Inside the front of a 1U power module, this part holds the fan and the air grille and stops air returning beside the fan. Datum: module middle (x), mid-height (z), front face (y); mm.

- Fan 40 x 40 x 28, centre x −2.7, z 0, holes 32 apart. Its rear must stay ahead of y 33.3.
- Grille: M3 posts end at y 4.0, at x −37.5, z 15.5 and x 37.5, z −15.5. Its 40.4 high rim, back at y 2.2, needs support above and below the fan. The grille is earthed through this part.
- Case inner faces at z ±19.6, with openings 41 wide over and under the fan. M2.5 screws: from below at x −33 and 25.5, y 9.5; from above at x 43.4, y 24.
- A lamp guide and a lock slider lie ahead of y 3.9 and must not move back.
- Room: x −43.2 to 42.2; behind y 12 and above z 17, to x 46.9.
- 45 g fan; dry air; 100,000 a year.

One sheet across the case can do all of this: clamp the fan behind, seat the posts in front and shut the return path. It is 0.8 mm DC01 from a progressive die, so the fan starts at y 4.8 and ends at 32.8, 0.5 mm clear. Black paint suits a part seen through the grille. Threads are masked, and toothed washers make the earth contact.

The inlet is 37.6 mm across but cut to 34.6 mm high. That leaves metal for two 20 mm ledges, bent forward to back the grille's rim.

Two feet bend rearward onto the floor and one arm runs under the cover, widening behind y 12 to reach its screw. All three have tapped collars. The fan hangs on two diagonal screws. No port is cut beside the fan: nothing has to pass through the sheet there, and even a 6 x 4.4 mm one at the upper right would let a little air return, which the sheet is there to stop.

The model, in CadQuery:

```python
"""Fan bracket. Here z = 0 lies 22.6 mm below the module's mid-height; x and y are as in the brief."""

import cadquery as cq

FACE = 2.2
PLAY = 0.1
MID_Z = 22.6  # the module's mid-height, z = 0 in the brief
CASE_H = 40.8
SHEET, BEND_R, RELIEF = 0.8, 1, 1.2
BEND = BEND_R + SHEET
BOTTOM, TOP = MID_Z - CASE_H / 2, MID_Z + CASE_H / 2
FLOOR, CEILING = BOTTOM + SHEET, TOP - SHEET
LID_SCREW_X, LID_SCREWS_Y = 43.4, (24, 42, 122)  # the cover's screws; only the first reaches this part
TAB_ROOT = CEILING - BEND - SHEET
CASE_SCREW = 2.5
COLLAR_H = 0.9  # as high as the sheet's metal gives: 3.8 turns of thread
GRILLE_H = 40.4
GRILLE_T = 0.7
EARS = [(-37.5, 15.5), (37.5, -15.5)]
EAR_HOLE = 3.4
POST_H = 2.5
BRACKET_Y, BRACKET_X, BRACKET_HOLE, INLET, INLET_H = FACE - GRILLE_T + POST_H, (-43.1, 42), 4.2, 37.6, 34.6
FAN_X = -2.7
FAN_Y = BRACKET_Y + SHEET
FAN_P = 32
FAN_SCREWS = [(FAN_X + k * FAN_P / 2, MID_Z + k * FAN_P / 2) for k in (-1, 1)]
LEDGE_W, LEDGE_R, LEDGE_ROOT = 20, 0.5, 18.4  # bent forward over and under the inlet to back the grille's rim
FEET_X, FOOT_W, FOOT_SCREW_Y, FOOT_END = (-33, 25.5), 12, 9.5, 13.5
ARM_X, ARM_W, ARM_WIDENS, ARM_END = 36, 10.6, 12, 27  # top arm of the bracket


def across(y):
    """Workplane of x and z, facing the front."""
    return cq.Workplane("XZ", origin=(0, y, 0))


def span(middle, width):
    return middle - width / 2, middle + width / 2


def block(x, y, z):
    sizes = [abs(b - a) for a, b in (x, y, z)]
    return cq.Workplane(origin=(min(x), min(y), min(z))).box(*sizes, centered=False)


def strip(x, points, radius=BEND_R):
    """Sheet bent once, from the corners of its middle line in y and z."""
    (y, root), (_, z), (end, _) = points
    up = 1 if z > root else -1
    out = 1 if end > y else -1
    y_outer, y_inner = y - out * SHEET / 2, y + out * SHEET / 2
    z_outer, z_inner = z + up * SHEET / 2, z - up * SHEET / 2
    outer = radius + SHEET
    return (
        cq.Workplane("YZ", origin=(x[0], 0, 0))
        .moveTo(y_outer, root)
        .lineTo(y_outer, z_outer - up * outer)
        .tangentArcPoint((y_outer + out * outer, z_outer), relative=False)
        .lineTo(end, z_outer)
        .lineTo(end, z_inner)
        .lineTo(y_inner + out * radius, z_inner)
        .tangentArcPoint((y_inner, z_inner - up * radius), relative=False)
        .lineTo(y_inner, root)
        .close()
        .extrude(x[1] - x[0])
    )


def add_collar(body, x, y, z, inward):
    """Tapped collar on the inner side of the sheet whose outer side is at z."""
    collar = (
        cq.Workplane(origin=(x, y, z + inward * SHEET))
        .circle((CASE_SCREW + SHEET) / 2)
        .extrude(inward * COLLAR_H)
    )
    bore = (
        cq.Workplane(origin=(x, y, z))
        .circle(CASE_SCREW / 2)
        .extrude(inward * (SHEET + COLLAR_H))
    )
    return body.union(collar).cut(bore)


face, low = FAN_Y - SHEET / 2, FLOOR + BEND + SHEET
sheet_y = (BRACKET_Y, FAN_Y)
bracket = block(BRACKET_X, sheet_y, span(MID_Z, CASE_H - 2 * SHEET - 2 * PLAY))

for k in (-1, 1):
    root, ledge = MID_Z + k * LEDGE_ROOT, MID_Z + k * (GRILLE_H - SHEET) / 2
    bracket = bracket.cut(block(span(FAN_X, LEDGE_W + 2 * RELIEF), sheet_y, (root, ledge)))
    bracket = bracket.union(
        strip(span(FAN_X, LEDGE_W), [(face, root), (face, ledge), (FACE, ledge)], LEDGE_R)
    )

for x in FEET_X:
    bracket = bracket.cut(block(span(x, FOOT_W + 2 * RELIEF), sheet_y, (0, low)))
    bracket = bracket.union(
        strip(span(x, FOOT_W), [(face, low), (face, FLOOR + SHEET / 2), (FOOT_END, FLOOR + SHEET / 2)])
    )

bracket = bracket.cut(block((ARM_X - RELIEF, BRACKET_X[1]), sheet_y, (TAB_ROOT, TOP)))
bracket = bracket.union(
    strip(
        (ARM_X, BRACKET_X[1]),
        [(face, TAB_ROOT), (face, CEILING - SHEET / 2), (ARM_END, CEILING - SHEET / 2)],
    )
)
bracket = bracket.union(
    block((ARM_X, ARM_X + ARM_W), (ARM_WIDENS, ARM_END), (CEILING - SHEET, CEILING))
)

inlet = (
    across(FAN_Y)
    .center(FAN_X, MID_Z)
    .circle(INLET / 2)
    .extrude(SHEET)
    .intersect(across(FAN_Y).center(FAN_X, MID_Z).rect(INLET + 1, INLET_H).extrude(SHEET))
)
fan_holes = across(FAN_Y).pushPoints(FAN_SCREWS).circle(BRACKET_HOLE / 2).extrude(SHEET)
ear_holes = across(FAN_Y).center(0, MID_Z).pushPoints(EARS).circle(EAR_HOLE / 2).extrude(SHEET)
bracket = bracket.cut(inlet).cut(fan_holes).cut(ear_holes)

bracket = add_collar(bracket, LID_SCREW_X, LID_SCREWS_Y[0], CEILING, -1)
for x in FEET_X:
    bracket = add_collar(bracket, x, FOOT_SCREW_Y, FLOOR, 1)

result = bracket
```
